A vertical shaft drives the throwing disc of a drone's seed spreader. Heights are from the underside of the lower bearing.

- Two 8 x 22 x 7 bearings stand at 0 to 7 and 15 to 22. The shaft is put in from above, with the upper bearing already on it.
- A gear with a 10 mm bore occupies 28 to 38.5. Its M3 set screw lies at 35.75.
- A lip seal for a 10 mm shaft occupies 39 to 43.
- The disc's underside is at 44.5 and its hub ends at 52.5. It is plastic, bored 8.1 with a flat 3.05 from the axis, and held by an M4 screw from above.
- The spreader's floor lies 7 below the datum.
- Torque is 0.55 N m rated and 0.9 peak, at 1,250 rpm. Wet fertiliser reaches the upper end.
- 300 a year.

Everything on this shaft is slid on from one end or the other, so its diameters step down both ways from a 12 mm collar. The collar rests on the upper bearing and carries the gear at the right height. A circlip groove under the lower bearing holds the shaft down.

It is turned from both ends in 316 stainless, which needs no coating under the seal. 303 machines better, but chlorides in wet fertiliser pit it, and a pitted seat wears the seal's lip. 316 turns more slowly, which matters little at 300 a year. The 9.97 length carries gear and seal, and its upper shoulder carries the disc. To leave the disc a seat, that shoulder has a chamfer of only 0.3, which starts at 9.37. The free lip of a 10 mm seal is about 9 across, so it would catch there and could be cut. A smooth tapered cap, bored 8.1 and 10 across at its foot, is therefore set over the 8 mm end while the seal passes, and then drawn off.

Above that the shaft is 8 with a flat 3 from the axis, which drives the disc. At 0.9 N m the flat presses the plastic with about 50 MPa at its edge. The end stops 0.5 below the hub's top, so the M4 screw clamps the disc and not the shaft. The plastic rests on only 21 mm² of shoulder, so the screw is tightened to 0.8 N m, which gives about 1,000 N and 50 MPa. Plastic creeps under such a load, so thread locker must keep the screw in. A second, shallow flat takes the gear's set screw and keeps its burr off the seat.

The model, in build123d:

```python
"""Disc shaft, of 316 stainless. Flats for the disc and the gear's set screw; tapped M4 at the top. A tapered cap leads the seal over the disc's shoulder. The underside of the lower bearing, the brief's datum, lies at z = 125."""

from build123d import *

LEAD_IN = 0.5
DISC_GEAR_W = 5
DISC_GEAR_Z = 153
GEAR_HUB_H = 5.5
DISC_BEARING = (8, 22, 7)  # 608
DISC_BEARING_Z = (125, 140)
SPINDLE_LOW, SPINDLE_COLLAR_D, SPINDLE_D, SPINDLE_TOP, SPINDLE_FLAT = 122, 12, 10, 177, 3
DISC_Z = 169.5
UP = (Align.CENTER, Align.CENTER, Align.MIN)


def section(points, plane=Plane.XZ):
    with BuildSketch(plane) as sketch:
        Polygon(*points, align=None)
    return sketch.sketch


def hole(d, length, *places):
    with Locations(*places):
        Cylinder(d / 2, length, align=UP, mode=Mode.SUBTRACT)


def groove(d, low, high, outer):
    """Turns a groove between diameters d and outer."""
    revolve(section([(d / 2, low), (outer / 2, low), (outer / 2, high), (d / 2, high)]), Axis.Z, mode=Mode.SUBTRACT)


DISC_SEAT_TOP = DISC_BEARING_Z[1] + DISC_BEARING[2]
GEAR_SET_Z = DISC_GEAR_W + GEAR_HUB_H / 2
SPINDLE_R, SPINDLE_SEAT_R = DISC_BEARING[0] / 2, SPINDLE_D / 2 - 0.015
SPINDLE_GROOVE = (7.6, DISC_BEARING_Z[0] - 0.9, DISC_BEARING_Z[0])  # for a DIN 471 circlip 8 x 0.8
SPINDLE_PROFILE = [(0, SPINDLE_LOW), (SPINDLE_R - LEAD_IN, SPINDLE_LOW), (SPINDLE_R, SPINDLE_LOW + LEAD_IN), (SPINDLE_R, DISC_SEAT_TOP), (SPINDLE_COLLAR_D / 2, DISC_SEAT_TOP), (SPINDLE_COLLAR_D / 2, DISC_GEAR_Z),
                   (SPINDLE_SEAT_R, DISC_GEAR_Z), (SPINDLE_SEAT_R, DISC_Z - 0.3), (SPINDLE_SEAT_R - 0.3, DISC_Z), (SPINDLE_R, DISC_Z), (SPINDLE_R, SPINDLE_TOP - 0.3), (SPINDLE_R - 0.3, SPINDLE_TOP), (0, SPINDLE_TOP)]
SPINDLE_THREAD = 9
SPINDLE_FLATS = [(SPINDLE_FLAT, DISC_Z, SPINDLE_TOP - DISC_Z), (SPINDLE_D / 2 - 0.5, DISC_GEAR_Z + GEAR_SET_Z - 2.5, 5)]  # from the axis, start, length

with BuildPart() as part:
    revolve(section(SPINDLE_PROFILE), Axis.Z)
    groove(*SPINDLE_GROOVE, SPINDLE_D)
    for x, z, length in SPINDLE_FLATS:
        with Locations((x + 2, 0, z)):
            Box(4, SPINDLE_D, length, align=UP, mode=Mode.SUBTRACT)
    hole(4, SPINDLE_THREAD, (0, 0, SPINDLE_TOP - SPINDLE_THREAD))
    hole(3.3, SPINDLE_THREAD + 3, (0, 0, SPINDLE_TOP - SPINDLE_THREAD - 3))

result = part.part
```
